- Job: closes the nose of a 40,000 rpm spindle, clamps the front bearings' outer rings with at least 300 N, and guides sealing air
- Datum: the housing's front end, positive inward
- Housing: M34 × 1 thread to 6; a 36 mm air ring from 6 to 8; a 30.002 mm bore beyond
- Bearing face at 10.5: outer ring 25.8 to 30 mm across; the inner ring turns. The bearing pair may be 0.5 mm narrow, and the cover must still clamp it.
- Rotor: 20.2 mm shaft to 1; then a ring of 22.6 mm to 3.5, 25.2 to 6.5 and 25.7 to 10, with an air groove centred at 6.5
- Spanner flats on the shaft end at −4.5 and must stay clear
- The spindle passes through a 40 mm clamp
- Air: 0.3 bar, 60 litres a minute at most; it must leave at the nose, through the smallest gap of its path
- Flood coolant outside; 1,500 a year

The bore sets the air flow. At 20.4 mm it leaves 0.1 mm round the shaft, 6.4 mm², which passes roughly 50 litres a minute at 0.3 bar. Everything upstream is larger: eight 2.5 mm cross holes give 39 mm², and the stepped bores of 23.4 and 26 mm stand 0.4 mm off the ring's front steps. At its rear step the gap narrows to 0.15 mm, which turns the air forward, away from the bearings.

The 3.7 mm rim stands 0.7 mm off the housing, so a narrow bearing pair is still clamped. The rear end touches only the outer ring. At 3 N m the thread gives about 3,000 / (0.2 × 34) = 440 N. Low-strength thread locker all round the thread secures the cover and seals it: the raised rim does not, and air would leak out there and coolant creep in.

I turn it from 420 stainless, harden it and grind pilot, bore and clamping face in one holding. Two blind 3.2 mm holes on a 30 mm circle take a pin spanner, whose legs pass the shaft.

The part in FreeCAD (millimetres):

```python
"""Front cover. z = 0 is its outer face, 4.4 mm in front of the housing's front end; z runs inward."""

import FreeCAD as App
import Part
from FreeCAD import Vector

EDGE = 0.2
THREAD_LEAD = 0.7  # chamfer at a thread's start, and depth of its relief
RUN_OUT = 1.5
SLIP = 0.02
FRONT_D = 30
PAIR_LOSS = 0.5  # ISO 492 class 4: a matched pair may be so much narrower
STEP_ROOM = PAIR_LOSS + 0.2  # between a clamped pair and what must not stop its clamp
COVER_THREAD = 34
FRONT_Z = 10.5
COVER_D, COVER_T, COVER_GAP = 39.8, 3.7, STEP_ROOM  # the gap lets it bear on the outer rings
COVER_X = -COVER_T - COVER_GAP
COVER_L = FRONT_Z - COVER_X
COVER_THREAD_END = 9.9
PILOT_D = FRONT_D - SLIP
MAZE_D, MAZE_Z = (20.4, 23.4, 26), (4.9, 7.4)  # stepped labyrinth; its first gap, 6.4 mm2, throttles the air
PURGE_D, PURGE_Z, PURGE_HOLES = 2.5, 11.5, 8
PIN_HOLE_D, PIN_HOLE_DEPTH, PIN_CIRCLE = 3.2, 2.5, 30  # for a 3 mm face spanner, whose legs pass the shaft

AXIS = Vector(0, 0, 1)


def section(*corners):
    """The half section of a round piece, from (diameter, z) corners."""
    points = [Vector(d / 2, 0, z) for d, z in corners]
    return Part.Face(Part.makePolygon(points + points[:1]))


def land(d, start, end, front=0, back=0):
    """The corners of one diameter with its chamfers; negative chamfers open a bore."""
    first = [(d - 2 * front, start), (d, start + abs(front))] if front else [(d, start)]
    last = [(d, end - abs(back)), (d - 2 * back, end)] if back else [(d, end)]
    return first + last


def to_axis(corners):
    """The half section between an outline and the axis."""
    return section((0, corners[0][1]), *corners, (0, corners[-1][1]))


def polar(shape, count):
    """Copies of a shape, evenly spaced around the axis."""
    return [shape.rotated(Vector(0, 0, 0), AXIS, i * 360 / count) for i in range(count)]


thread_z = COVER_T + RUN_OUT
body = to_axis(land(COVER_D, 0, COVER_T, EDGE, EDGE)
               + land(COVER_THREAD - 2 * THREAD_LEAD, COVER_T, thread_z)
               + land(COVER_THREAD, thread_z, COVER_THREAD_END, back=THREAD_LEAD)
               + land(PILOT_D, COVER_THREAD_END, COVER_L, back=EDGE)).revolve(Vector(0, 0, 0), AXIS, 360)
bore = to_axis(land(MAZE_D[0], 0, MAZE_Z[0], front=-EDGE)
               + land(MAZE_D[1], *MAZE_Z)
               + land(MAZE_D[2], MAZE_Z[1], COVER_L, back=-EDGE)).revolve(Vector(0, 0, 0), AXIS, 360)
cover = body.cut(bore)

wall = PILOT_D - MAZE_D[2]
purge = Part.makeCylinder(PURGE_D / 2, 2 * wall, Vector(PILOT_D / 2 - wall, 0, PURGE_Z), Vector(1, 0, 0))
pin_hole = Part.makeCylinder(PIN_HOLE_D / 2, PIN_HOLE_DEPTH, Vector(PIN_CIRCLE / 2, 0, 0))
for hole in polar(purge, PURGE_HOLES) + polar(pin_hole, 2):
    cover = cover.cut(hole)

result = cover
Part.show(result)
```
